- Job: the lower length of a standing animal figure's right hind leg, from the foot to a raised hock.
- Datum: ground under the middle of the base; x to the rear, z up. Everything lies in one upright plane.
- Foot: a level 100 x 100 mm steel flange, its top at z 57, centred on x 535.
- Hock: the upper leg is a 38.1 mm square steel tube. Its middle line runs from (595, 165) up to (415, 450), where its end is open.
- Load: half the figure's weight, 400 N, straight down at the upper leg's top.
- It is hidden inside a foam leg outdoors, where damp can reach it.
- 30 a year.

The load acts 180 mm ahead of the hock, so the joint bends with 400 N x 0.18 m = 72 N m. A 38.1 mm square tube with a 2.5 mm wall and rounded corners has a section modulus of about 3,790 mm³, which gives 19 MPa. S235 is ample, and the tube matches the upper leg's outline for a weld all round.

The piece is sawn to 123.4 mm on its middle line. It leans back 29.1°, so its foot is cut at that angle to stand flat on the flange. The hock cut is 30.7° and halves the angle between the two tubes, so both cut faces have the same outline. Both cuts lie in one plane, so the tube is never turned in the saw. Paint follows welding, but doesn't reach the inside. Damp gets in by the upper leg's open top, and the flange closes the foot, so without a drain the post would hold water there and rust from within. A half-round notch, 10 mm wide and 5 mm high, therefore opens the foot's edge in the middle of one side wall, and the weld stops at each side of it. A 6 mm hole drilled clear of the weld, with its middle 7 mm above the flange, would leave 4 mm of water standing. The foam leaves 10 mm free above the flange, so the notch stays open. The bare inside still rusts slowly, which a 2.5 mm wall at 19 MPa can spare.

The part in build123d (millimetres):

```python
"""Right hind post, drawn lying down: the middle of its foot is the origin, x runs up the post to the hock, and y points to the leg's front."""

import math
from build123d import *

LIFT_X = -440
LIFT_Z = 660
TAIL_X = LIFT_X + 1100
TAIL_PINS = (290, 540, 770)  # the tail's three hinge pins, measured along it from the joint at its root
BASE_TUBE, BASE_WALL = 38.1, 3
POST_TUBE, POST_WALL = 38.1, 2.5
TUBE, MID_TUBE, SMALL_TUBE, WALL = 31.75, 25.4, 19.05, 2
SNOUT_WALL = 1.6
PLATE = 6.35
THICK = 12.7
BASE_L, BASE_W = 1150, 600
FLANGE_Z = BASE_TUBE + THICK + PLATE
FOOT_DRAIN = 10  # width of the half-round notch that lets water out over the flange; the weld stops at each side of it
RAIL_Y, RAIL_Z, POST_TOP = 75, 429, 450  # the torso's two rails
RAIL_TOP = RAIL_Z + TUBE / 2
FRONT_X, FORE_X, LEFT_HIND_X, RIGHT_HIND_X = -330, -165, 300, 425  # cross ties
UPRIGHT_X = FRONT_X - 10  # the neck's crank turns behind the left upright
POSTS = {  # y of each leg's post, and its line (x, z) from the flange to the outrigger
    "left fore": (-240, [(-268, FLANGE_Z), (FORE_X, POST_TOP)]),
    "right fore": (265, [(-425, FLANGE_Z), (FORE_X, POST_TOP)]),
    "left hind": (-240, [(392, FLANGE_Z), (LEFT_HIND_X, POST_TOP)]),
    "right hind": (240, [(535, FLANGE_Z), (595, 165), (RIGHT_HIND_X - 10, POST_TOP)]),
}
RING_SHORT = 12.7
BLOCK_H = 33.3
OVAL_L = 113
OVAL_MID = 15
SWIVEL = 2 * (RAIL_Y - RING_SHORT - (OVAL_MID - RING_SHORT))  # over the two plates that carry the flange units
SWIVEL_GAP = SWIVEL - 2 * PLATE
HUB_CLEAR = 22
SEAT_Z = LIFT_Z - BLOCK_H
ARM_Z, ARM_FRONT = SEAT_Z - THICK - TUBE / 2, LIFT_X - 65
ARM_END = -185
SNOUT_END = -495
BROW_BACK = -140
VERTEBRAE = [(31.75, 190, 72), (28.575, 440, 57), (25.4, 670, 44), (22.225, 865, 28)]  # tube, place and outside radius of its hoop
VERTEBRA_WALLS, VERTEBRA_END, VERTEBRA_LEAD, VERTEBRA_GAP = (2, 2.5, 2, 1.6), 960, 15, 20


def sawn(size, wall, length, start=0, end=0):
    """Square tube along x from 0; start and end are mitres, in degrees about z."""
    with BuildPart() as tube:
        with BuildSketch(Plane.YZ.offset(-size)):
            RectangleRounded(size, size, wall + 1)
            RectangleRounded(size - 2 * wall, size - 2 * wall, 1, mode=Mode.SUBTRACT)
        extrude(amount=length + 2 * size)
        split(bisect_by=Plane((0, 0, 0), z_dir=(1, -math.tan(math.radians(start)), 0)), keep=Keep.TOP)
        split(bisect_by=Plane((length, 0, 0), z_dir=(1, -math.tan(math.radians(end)), 0)), keep=Keep.BOTTOM)
    return tube.part


def post_cut(leg, part=0):
    """Length and mitres of a post: level at the flange and at the top, halved at a hock."""
    line = POSTS[leg][1]
    leans = [math.degrees(math.atan2(b[0] - a[0], b[1] - a[1])) for a, b in zip(line, line[1:])]
    cuts = [0, *((a + b) / 2 for a, b in zip(leans, leans[1:])), 0]
    return POST_TUBE, POST_WALL, math.dist(line[part], line[part + 1]), cuts[part] - leans[part], cuts[part + 1] - leans[part]


def vertebra_span(link):
    return (HUB_CLEAR if link == 0 else TAIL_PINS[link - 1] - VERTEBRA_LEAD), (VERTEBRA_END if link == len(TAIL_PINS) else TAIL_PINS[link] - VERTEBRA_GAP)


CUTS = {  # section, wall, length on the middle line, mitres
    "long rail": (BASE_TUBE, BASE_WALL, BASE_L - BASE_TUBE, 45, -45),
    "short rail": (BASE_TUBE, BASE_WALL, BASE_W - BASE_TUBE, 45, -45),
    **{f"{leg} post": post_cut(leg) for leg in POSTS},
    "right hind shin": post_cut("right hind", 1),
    "torso rail": (TUBE, WALL, RIGHT_HIND_X - UPRIGHT_X + TUBE),
    "cross tie": (TUBE, WALL, 2 * RAIL_Y - TUBE),
    "outrigger": (TUBE, WALL, POSTS["right hind"][0] - RAIL_Y - (TUBE + POST_TUBE) / 2),
    "long outrigger": (TUBE, WALL, POSTS["right fore"][0] - RAIL_Y - (TUBE + POST_TUBE) / 2),
    "upright": (TUBE, WALL, ARM_Z - RAIL_TOP, 0, 45),
    "neck arm": (TUBE, WALL, UPRIGHT_X - ARM_FRONT, -45, 0),
    "tail beam": (TUBE, WALL, TAIL_X - OVAL_L / 2 - 14 - RIGHT_HIND_X - TUBE / 2),
    "swivel post": (MID_TUBE, WALL, SWIVEL_GAP),
    "skull arm": (TUBE, WALL, -ARM_END - HUB_CLEAR),
    "snout tube": (SMALL_TUBE, SNOUT_WALL, BROW_BACK - 50 - SNOUT_END),
    **{f"vertebra {link}": (size, VERTEBRA_WALLS[link], vertebra_span(link)[1] - vertebra_span(link)[0]) for link, (size, *_) in enumerate(VERTEBRAE)},
}

with BuildPart() as post:
    add(sawn(*CUTS['right hind post']))
    Cylinder(FOOT_DRAIN / 2, POST_TUBE, align=(Align.CENTER, Align.CENTER, Align.MIN), mode=Mode.SUBTRACT)  # through one side wall, centred on the foot's edge

result = post.part
```
